- A tubular housing between a motor's rear cover and its encoder, round a 25 mm shaft coupling.
- Datum: the cover's face, z = 0, plus rearward. The encoder's joint face lies at z = 36.5.
- Cover: bore 76; four M4 screws from inside the cover, on an 88 circle at 65°, 155°, 245° and 335°; one 4 mm dowel at 200°.
- Encoder: spigot 68 diameter, 3 long. A V-band for 98 mm flanges with 20° flanks joins it, sealed by a 78 × 2 O-ring.
- Cable socket: M20 × 1.5, 25 mm collar, at 31°, z = 15.
- The coupling's clamp screw at z = 20 must be reached with a key after assembly, through an opening that closes tight.
- The load is light: the encoder weighs about 0.6 kg. Engine vibration, IP44.
- 200 a year.

Nearly everything here is round, so the part is turned from 6061 and then drilled. It is left bare.

The 68 mm bore takes the encoder's spigot and clears the coupling. With a 99 mm outside the wall is 15.5 mm, thick enough for radial threads. The socket's spot face lies at 47 mm radius, which leaves 13 mm of thread. An M16 × 1.5 hole at 98°, z = 17, gives the key its way to the clamp screw. A 22 mm spot face seats a screw plug with a sealing ring.

At the rear a neck of 88 mm in front of a 98 mm rim with a 20° flank gives the V-band its hold. The O-ring groove, 1.5 mm deep, lies in the end face. At the front a 3 mm spigot centres the part in the cover. The four M4 threads are 12 mm deep. The dowel hole is reamed 0.02 mm under size, so the dowel stays in this part when the cover comes off.

The model, in OpenSCAD:

```openscad
// Encoder adapter.

$fn = 192;

eps = 0.01;

SLIP = 0.05;
EDGE = 0.5;  // lead-in and edge break
PITCH = 0.7;  // ISO coarse thread, M4
DRILL_POINT = 140;
DOWEL_D = 4;
DOWEL_HOLE = 7;
DOWEL_GRIP = 0.02;
FACE_GROOVE_W = 2.7;  // groove width and depth for any 2 mm O-ring
FACE_GROOVE_DEPTH = 1.5;
ENCODER_ADAPTER_D = 99;
ENCODER_ADAPTER_L = 29;
ENCODER_SPIGOT = 76;
ENCODER_SPIGOT_L = 3;
ENCODER_BORE = 68;
ENCODER_SCREW_CIRCLE = 88;
ENCODER_SCREW_AT = 65;
ENCODER_DOWEL_AT = 200;
NECK_D = 88;
V_D = 98;
V_LAND = 2;
V_ANGLE = 20;
V_REACH = 7.5;
SOCKET_AT = 31;
SOCKET_Z = 15;
SOCKET_SEAT = 47;
SOCKET_D = 20;
PORT_AT = 98;
PORT_Z = 17;
PORT_SEAT = 44.5;
PORT_HEAD_D = 21;
PORT_D = 16;
JOINT_RING = [78, 2];
V_ROOT = V_LAND + (V_D - NECK_D) / 2 * tan(V_ANGLE);
V_JOINT = ENCODER_ADAPTER_L + V_REACH;
PORTS = [  // angle, z, seat, thread, spot face
    [SOCKET_AT, SOCKET_Z, SOCKET_SEAT, SOCKET_D, 26],
    [PORT_AT, PORT_Z, PORT_SEAT, PORT_D, PORT_HEAD_D + 1]
];
ENCODER_SCREW_D = 4;
ENCODER_THREAD = 12;

// Cutter for a drilled or reamed hole, from z = 0 up.
module blind_hole(d, depth) {
    point_length = d / 2 / tan(DRILL_POINT / 2);
    rotate_extrude()
        polygon([[0, -eps], [d / 2, -eps], [d / 2, depth], [0, depth + point_length]]);
}

// Cutter for a blind tapped hole, from z = 0 up.
module tapped_hole(d, thread, pitch) {
    translate([0, 0, -eps])
        cylinder(d = d, h = thread + eps);
    blind_hole(d - pitch, thread + 2.5 * pitch);
}

// A place on a round wall, with z pointing outward.
module radial(angle, r, z) {
    rotate([0, 0, angle])
        translate([r, 0, z])
            rotate([0, 90, 0])
                children();
}

// Half section to revolve about Z.
module adapter_section() {
    spigot_r = (ENCODER_SPIGOT - SLIP) / 2;
    outer_r = ENCODER_ADAPTER_D / 2;
    bore_r = ENCODER_BORE / 2;

    difference() {
        polygon([
            // spigot and flange
            [spigot_r - EDGE, -ENCODER_SPIGOT_L],
            [spigot_r, -ENCODER_SPIGOT_L + EDGE],
            [spigot_r, 0],
            [outer_r - EDGE, 0],
            [outer_r, EDGE],
            [outer_r, ENCODER_ADAPTER_L],
            // neck and V
            [NECK_D / 2, ENCODER_ADAPTER_L],
            [NECK_D / 2, V_JOINT - V_ROOT],
            [V_D / 2, V_JOINT - V_LAND],
            [V_D / 2, V_JOINT],
            // bore
            [bore_r + EDGE, V_JOINT],
            [bore_r, V_JOINT - EDGE],
            [bore_r, -ENCODER_SPIGOT_L + EDGE],
            [bore_r + EDGE, -ENCODER_SPIGOT_L]
        ]);

        // O-ring groove in the joint face
        translate([(JOINT_RING[0] + JOINT_RING[1] - FACE_GROOVE_W) / 2, V_JOINT - FACE_GROOVE_DEPTH])
            square([FACE_GROOVE_W, FACE_GROOVE_DEPTH + eps]);
    }
}

difference() {
    rotate_extrude()
        adapter_section();

    for (k = [0:3])
        rotate([0, 0, ENCODER_SCREW_AT + 90 * k])
            translate([ENCODER_SCREW_CIRCLE / 2, 0, 0])
                tapped_hole(ENCODER_SCREW_D, ENCODER_THREAD, PITCH);

    rotate([0, 0, ENCODER_DOWEL_AT])
        translate([ENCODER_SCREW_CIRCLE / 2, 0, 0])
            blind_hole(DOWEL_D - DOWEL_GRIP, DOWEL_HOLE);

    for (port = PORTS) {
        seat = port[2];
        radial(port[0], seat, port[1]) {
            cylinder(d = port[4], h = ENCODER_ADAPTER_D / 2 + 1 - seat);
            translate([0, 0, -seat / 2])
                cylinder(d = port[3], h = seat / 2 + eps);
        }
    }
}
```
